We need the left-hand catch tray of a table tennis launcher, 12,000 a year. It catches 40 mm balls beside the base, rolls them inward and folds up 90 degrees for storage.

Datum: the fold axis, at the front face of the base. "Out" is away from the base, "back" away from the table.
- Pivots: 10 mm bushes with a 4.1 mm long seat, outside the base's two faces, which are 236 mm apart.
- Rests on the base: 87 to 97 out, just inside each face; tops 15.5 up in front, 44.7 up at the back.
- Ball ramp: starts 40 out, 46 below the axis.
- Base sides: 41 out at the height of the axis, leaning in 6 mm per 100 mm of height. Tops 15 up in front, 38 up at the back, their outer corners rounded to radii of 15 and 38.
- Net clips, legs 10 x 4 with barbs 5.3 under their seat: 108, 438 and 643 out at 233 back; 663 out at 143 back, turned square.

Reach at least 635 out, at most 770. Expect 75 balls of 2.7 g and a hand leaning on the end with 20 N. The outer end needs a hand hold that also takes a strap.

A hand on the end is the hard case: 20 N x 670 / 97 = 138 N on the two rests. The turned-down rim therefore deepens from the outer end toward the base, where it runs into two arms, 3.5 mm thick at their top, that fit the 4.1 mm bush seats. The rim's underside lies on the rests.

I choose injection-moulded PP with 3 mm walls: it is light, tough when knocked, and the volume carries a large mould. The floor is an arc, steeper at the outer end, and also falls toward the table, so balls roll inward from anywhere but the hand slot. It ends above the ramp, so no edge stops them.

The four clip slots, 10.6 x 4.3 mm, go through seats thickened to 5.2 mm, which the barbs grip under. Seven more slots of the same size go through the plain rim. The hand slot, about 100 x 30 mm, has a raised lip at its outer side and its ends, which stiffens the opening. A 40 mm ball can't fall through, but one that drops on the slot can settle up to 4 mm below its inner edge, and then has to be pushed on by hand. That misses the need to roll balls inward. The slot must get a hinged PP flap, fixed to the top of the outer lip, that slopes down over the slot and rests on the floor just past its inner edge. Balls then roll down it, and it lifts for a hand or the strap.

CAD program (build123d, mm):

```python
"""Left tray, as seen from the table. It is built as the right tray and mirrored at the end.

The origin is at the middle of the table's edge, at the height of the base's feet; x runs to the right, y back, z up.
In the finished part the fold axis is at x = -127, z = 200, and the front face of the base at y = 22.
"""

import math
from build123d import *

TRAY_WALL = 3.0
DRAFT = 0.6
FOOT_X = 180
PANEL_LEAN = 0.06
TRAY_PIVOT_X = 127
TRAY_PIVOT_Z = 200
TRAY_END, TRAY_FRONT, TRAY_REAR = 797, 18.2, 261.8
RIM_Z, RIM_RISE, RIM_TILT = 202.6, 0.058, 0.125        # height over the origin, slopes along x and y
TRAY_FLOOR, FLOOR_AT_Y, FLOOR_FALL = [(140, 169), (515, 203), (800, 259)], 250, 0.06      # an arc along x that falls toward the table
HAND_SLOT = [(743, 54, 4), (773, 58, 5), (775, 154, 5), (745, 160, 4), (741, 107, 150)]
GRIP_WALL, GRIP_SLOPE = 2.6, [(730, 34), (774, 0)]     # the lip round the hand slot: x, and depth under the rim
BUSH_D = 10
CLIP_SEAT = 5.2
CLIP_PLACES = [(235, 255, 0), (565, 255, 0), (770, 255, 0), (790, 165, 90)]
SPARE_SLOTS = [(345, 255, 0), (455, 255, 0), (675, 255, 0), (335, 25, 0), (450, 25, 0), (610, 25, 0), (730, 25, 0)]
X, Y, Z = "X", "Y", "Z"


def spot(axis, a, b, level):
    """The point (a, b) of a sketch across the axis: (y, z) across X, (x, z) across Y, (x, y) across Z."""
    return Vector({X: (level, a, b), Y: (a, level, b), Z: (a, b, level)}[axis])


def polar(centre, radius, angle):
    return centre[0] + radius * math.cos(math.radians(angle)), centre[1] + radius * math.sin(math.radians(angle))


def lean(length, draft=DRAFT):
    return abs(length) * math.tan(math.radians(draft))


def rect(a0, a1, b0, b1, r=0):
    return [(a0, b0, r), (a1, b0, r), (a1, b1, r), (a0, b1, r)]


def strip(a, b, width, r=0):
    """A rib of that width from a to b."""
    angle = math.degrees(math.atan2(b[1] - a[1], b[0] - a[0]))
    return [(*polar(p, width / 2, angle + turn), r) for p, turn in ((a, -90), (b, -90), (b, 90), (a, 90))]


def outline(axis, points, level, inset=0.0, slopes=(0, 0)):
    """A sketch through corners (a, b) or (a, b, radius), moved inward by inset, on a plane that may slope."""
    flat = [Vector(p[0], p[1]) for p in points]
    sense = math.copysign(1, sum(p.cross(q).Z for p, q in zip(flat, flat[1:] + flat[:1])))
    place = lambda v: spot(axis, v.X, v.Y, level + slopes[0] * v.X + slopes[1] * v.Y)
    corners = []
    for k, p in enumerate(flat):
        come, go = (p - flat[k - 1]).normalized(), (flat[(k + 1) % len(flat)] - p).normalized()
        turn = math.atan2(come.cross(go).Z, come.dot(go))
        p = p + Vector(-come.Y - go.Y, come.X + go.X) * (sense * inset / (1 + come.dot(go)))
        radius = points[k][2] if len(points[k]) > 2 else 0
        if radius:
            radius = max(radius - inset * sense * math.copysign(1, turn), 0.2)
            reach, bulge = radius * math.tan(abs(turn) / 2), radius / math.cos(turn / 2) - radius
            corners.append([p - come * reach, p + (go - come).normalized() * bulge, p + go * reach])
        else:
            corners.append([p])
    edges = []
    for corner, following in zip(corners, corners[1:] + corners[:1]):
        if len(corner) == 3:
            edges.append(Edge.make_three_point_arc(*map(place, corner)))
        if (following[0] - corner[-1]).length > 1e-6:
            edges.append(Edge.make_line(place(corner[-1]), place(following[0])))
    return Face(Wire(edges))


def pad(axis, points, start, end, draft=DRAFT, inset=0.0, mode=Mode.ADD):
    """Extrudes an outline from one level to another; it narrows by the draft on its way."""
    sketch = outline(axis, points, start, inset)
    if not draft:
        return extrude(sketch, abs(end - start), dir=spot(axis, 0, 0, end - start), mode=mode)
    return loft([sketch, outline(axis, points, end, inset + lean(end - start, draft))], ruled=True, mode=mode)


def pocket(axis, points, start, end, draft=DRAFT, inset=0.0):
    return pad(axis, points, start, end, draft, inset, Mode.SUBTRACT)


def boss(axis, centres, d, start, end, draft=DRAFT, mode=Mode.ADD):
    """Round bosses of diameter d at their root."""
    planes = [Plane(spot(axis, a, b, start), z_dir=spot(axis, 0, 0, end - start)) for a, b in centres]
    height = abs(end - start)
    if draft:
        return add([Solid.make_cone(d / 2, d / 2 - lean(height, draft), height, plane) for plane in planes], mode=mode)
    return add([Solid.make_cylinder(d / 2, height, plane) for plane in planes], mode=mode)


def hole(axis, centres, d, start, end, draft=0):
    return boss(axis, centres, d, start, end, draft, Mode.SUBTRACT)


def panel_edge(z):
    return FOOT_X - PANEL_LEAN * z


def rim_z(x, y):
    return RIM_Z + RIM_RISE * x + RIM_TILT * y


def rim_slab(points, top, bottom, inset=0.0, draft=0.0, mode=Mode.ADD):
    """A slab under the sloping rim of the tray, between two depths."""
    levels = ((top, inset), (bottom, inset + lean(bottom - top, draft)))
    return loft([outline(Z, points, RIM_Z - depth, step, (RIM_RISE, RIM_TILT)) for depth, step in levels], ruled=True, mode=mode)


TRAY_MOUTH = [(panel_edge(0) + 0.5, 0), (panel_edge(400) + 0.5, 400), (900, 400), (900, 0)]


def tray_tub(grow):
    """The room of the tray, grown by the wall for its outside."""
    floor = [Vector(x, FLOOR_AT_Y, z - grow) for x, z in TRAY_FLOOR]
    across = Vector(0, -1, -FLOOR_FALL) * FLOOR_AT_Y
    with BuildPart() as tub:
        plan = lambda depth: rect(150, 784 + 1.6 * grow - 1.3 * depth, 31 - grow + lean(depth, 1), 249 + grow - lean(depth, 1))
        loft([outline(Z, plan(depth), RIM_Z - depth, 0, (RIM_RISE, RIM_TILT)) for depth in (-8.5, 110)], ruled=True)
        top = [Vector(p.X, FLOOR_AT_Y, 340) for p in (floor[2], floor[0])]
        side = Wire([Edge.make_three_point_arc(*floor), Edge.make_line(floor[2], top[0]), Edge.make_line(*top), Edge.make_line(top[1], floor[0])])
        add(Solid.extrude(Face(side).translate(across * -0.1), across * 1.2), mode=Mode.INTERSECT)
        inner = lambda e: e.center().X > 151 and e.center().Z < rim_z(e.center().X, e.center().Y) + 7.5
        fillet([e for e in tub.edges() if inner(e)], 10 + grow)
    return tub.part


def tray_band():
    """The turned-down edge of the rim, which deepens toward the base and ends in the two arms."""
    plan = [(90, TRAY_FRONT), (TRAY_END, TRAY_FRONT, 16), (TRAY_END, TRAY_REAR, 16), (90, TRAY_REAR)]
    with BuildPart() as depth:
        rim_slab(rect(560, 810, 0, 280), -1, 12)
        for y0, y1, low in ((0, 60, 178), (220, 280, 184)):
            tip, y = TRAY_PIVOT_X - 12, (y0 + y1) / 2
            pad(Y, [(tip - 4, 300), (tip, TRAY_PIVOT_Z - 12, 11), (200, low, 100), (600, rim_z(600, y) - 8), (600, 300)], y0, y1, 0)
    with BuildPart() as band:
        rim_slab(plan, 0, 75, draft=DRAFT)
        rim_slab([(70, *plan[0][1:]), *plan[1:3], (70, *plan[3][1:])], 0, 76, 3.5, -DRAFT, Mode.SUBTRACT)
        add(depth.part, mode=Mode.INTERSECT)
    return band.part


def clip_seat_z(x, y):
    return rim_z(x, y) + 1


def grip_lip():
    """Stands round the hand slot, with cheeks that slope down into the floor."""
    (x0, depth), (x1, _) = GRIP_SLOPE
    rise = depth / (x1 - x0)
    with BuildPart() as lip:
        pad(Z, HAND_SLOT, 215, 290, inset=-GRIP_WALL - lean(75))
        loft([outline(Z, rect(700, 800, 30, 190), RIM_Z - rise * x1 - below, 0, (RIM_RISE + rise, RIM_TILT)) for below in (0, 60)], ruled=True, mode=Mode.INTERSECT)
        rim_slab(rect(700, 800, 30, 190), 0, 60, mode=Mode.INTERSECT)
        add(tray_tub(TRAY_WALL / 2), mode=Mode.INTERSECT)
    return lip.part


def make_right_tray():
    plan = [(150, TRAY_FRONT), (TRAY_END, TRAY_FRONT, 16), (TRAY_END, TRAY_REAR, 16), (150, TRAY_REAR)]
    oblong = lambda x, y, turn, length, width, r=0: strip(polar((x, y), length / 2, turn), polar((x, y), -length / 2, turn), width, r)
    with BuildPart() as tray:
        add(tray_tub(TRAY_WALL))
        rim_slab(plan, 0, TRAY_WALL, inset=1)
        rim_slab(rect(100, 850, -20, 300), -40, 0, mode=Mode.SUBTRACT)
        add(tray_tub(0), mode=Mode.SUBTRACT)
        pad(Y, TRAY_MOUTH, 0, 300, 0, mode=Mode.INTERSECT)
        add(tray_band())
        add(grip_lip())
        pocket(Z, HAND_SLOT, 290, 215)
        for x, y, turn in CLIP_PLACES:
            top = clip_seat_z(x, y)
            pad(Z, oblong(x, y, turn, 14, 8), top, top - CLIP_SEAT, 0)
        for x, y, turn in CLIP_PLACES + SPARE_SLOTS:
            pocket(Z, oblong(x, y, turn, 10.6, 4.3, 0.4), rim_z(x, y) + 2, rim_z(x, y) - CLIP_SEAT + 0.6)
        hole(Y, [(TRAY_PIVOT_X, TRAY_PIVOT_Z)], BUSH_D + 0.25, 0, 300)
    return tray.part


with BuildPart() as tray:
    add(make_right_tray().mirror(Plane.YZ))

result = tray.part
```
